- Holds and guides a small tool drawer under the front edge of a grooming table.
- The drawer is clear plastic: 198 mm wide, 60 mm high, 166 mm long. A magnet on its back should hold it shut.
- A notch in the drawer's left wall needs a removable stop, 40 mm behind the housing's front and 55 mm above its underside.
- The housing crosses a steel frame tube, 30 mm thick and 90 mm high, whose front face is 75 mm behind the housing's front. The tube is cut away from above to suit, and at least 20 mm of its height must remain.
- The worktop closes the housing from above. The bay behind the tube is 230 mm wide.
- Hands lean on the open drawer; hair and splashes get in.
- 1,500 a year.

One piece of 2 mm mild steel does the whole job: it welds to the frame tube, and the drawer's magnet grips it. It is laser-cut and folded into a tray, 204 mm wide and 64 mm high outside. The drawer has 1 mm of play on each side and 2 mm under the worktop, and 26 mm of the frame tube remains.

The floor runs on behind the sides and folds up into a back stop, 172 mm from the front. The stop is 186 mm wide and the sides end at 162 mm, so the three upright walls never meet and each can be folded freely.

An M4 hole in the left wall takes a screw as the drawer's stop; with the screw out, the drawer slides right out for washing. Three slots, 50 x 36 mm, are cut in the floor ahead of the frame tube. The piece is powder coated with the frame, its thread masked.

The model, in OpenSCAD:

```openscad
// Drawer housing.

$fn = 96;

housing_w = 204;
housing_h = 64;
sheet_t = 2;
housing_l = 172;
housing_side = 162;
stop_w = 186;
stop_h = 58;
housing_slot = [50, 36];
housing_slot_pitch = 63;
housing_slot_at = 42;
catch_y = 40;
catch_z = 55;

eps = 0.01;

// Rectangle from the origin, with its lower right corner rounded.
// It starts eps early, to overlap its neighbour.
module block(length, height, radius) {
    hull() {
        translate([-eps, 0])
            square([length - radius + eps, height]);
        translate([length - radius, radius])
            circle(r = radius);
        translate([0, radius])
            square([length, height - radius]);
    }
}

// Profile of a floor that bends up into a wall, inside radius sheet_t
module bent_sheet(length, height) {
    difference() {
        block(length, height, 2 * sheet_t);
        translate([-eps, sheet_t])
            block(length - sheet_t + eps, height - sheet_t + eps, sheet_t);
    }
}

// floor and side walls
module housing() {
    translate([0, housing_side, 0])
        rotate([90, 0, 0])
            linear_extrude(housing_side)
                for (side = [0, 1])
                    mirror([side, 0])
                        bent_sheet(housing_w / 2, housing_h);
}

// back stop
module stop() {
    translate([0, housing_side, 0])
        rotate([90, 0, 90])
            linear_extrude(stop_w, center = true)
                bent_sheet(housing_l - housing_side, stop_h);
}

module slots() {
    for (i = [-1:1])
        translate([i * housing_slot_pitch, housing_slot_at, -eps])
            linear_extrude(sheet_t + 2 * eps)
                hull()
                    for (end = [-1, 1])
                        translate([0, end * (housing_slot[0] - housing_slot[1]) / 2])
                            circle(d = housing_slot[1]);
}

// M4
module catch_hole() {
    translate([-housing_w / 2 - eps, catch_y, catch_z])
        rotate([0, 90, 0])
            cylinder(d = 4, h = sheet_t + 2 * eps);
}

difference() {
    union() {
        housing();
        stop();
    }
    slots();
    catch_hole();
}
```
